We need the emblem on the chest of a palm-sized toy robot, 100,000 a year. It sits in a flat-floored recess in the chest. Take the middle of the recess's lower edge, on its floor, as datum. The recess is symmetrical; its right-hand corners lie at (5.5, 0), (6.5, 3.0) and (1.7, 11.4) mm, rounded by 0.6 mm. A 2.6 mm hole goes through the floor 6.2 mm up, with 2 mm of depth free in all. The chest around it is curved: it stands 1.5 mm over the recess floor at the height of the hole, and 0.9 mm at the lower edge. The emblem should stand clearly proud of the chest and look like shiny metal. Children will pick at its edges, so it must stay in for good and have no sharp rim.

The emblem is a small solid block that must look like metal. I mould it in ABS, which takes silver paint and glue well. Its outline follows the recess with 0.1 mm of play all round. A 2.4 mm peg, 2 mm long, enters the hole, places the badge and adds glued area.

It is 3.1 mm thick at its highest point, so it stands about 1.6 mm proud of the chest. The front is part of a sphere of 55 mm radius, which gives a moving highlight where a flat face would look dull. A 0.25 mm radius takes the sharpness off the rim.

The mould parts 1.3 mm above the seat. At the lower edge the chest is only 0.9 mm high, so a gate just in front of the parting leaves its mark clear of the chest and can't hold the badge off its seat. From there forward the sides have 4° of draft.

The part in CadQuery (millimetres):

```python
"""Badge. x runs to the right, z up, and the front faces -y. The middle of the recess's lower edge, on its floor, lies at (0, -16.6, 22.8)."""

import cadquery as cq

BADGE = [(1.6, 34.1), (6.4, 25.8), (5.4, 22.9)]
BADGE_SEAT, BADGE_FACE, BADGE_DOME, BADGE_Z, BADGE_PEG_D = -16.6, -19.7, 55, 29, 2.4
BADGE_PARTING = -17.9  # at the lower edge this is in front of the chest, so that the gate mark there lies free


def both_sides(points):
    """An outline from its right half."""
    return [*points, *((-x, z) for x, z in reversed(points))]


badge_outline = (
    cq.Sketch()
    .polygon([*both_sides(BADGE), BADGE[0]])
    .vertices()
    .fillet(0.5)
    .reset()
)

parting = cq.Workplane("XZ", origin=(0, BADGE_PARTING, 0))
back = parting.placeSketch(badge_outline).extrude(BADGE_PARTING - BADGE_SEAT)
front = parting.placeSketch(badge_outline).extrude(BADGE_PARTING - BADGE_FACE + 1, taper=4)
dome = cq.Workplane("XY", origin=(0, BADGE_FACE + BADGE_DOME, BADGE_Z + 1)).sphere(BADGE_DOME)
peg = cq.Workplane("XZ", origin=(0, BADGE_SEAT, BADGE_Z)).circle(BADGE_PEG_D / 2).extrude(-2)

badge = (
    back.union(front)
    .intersect(dome)
    .faces("%SPHERE")
    .edges()
    .fillet(0.25)
    .union(peg)
)

result = badge
```
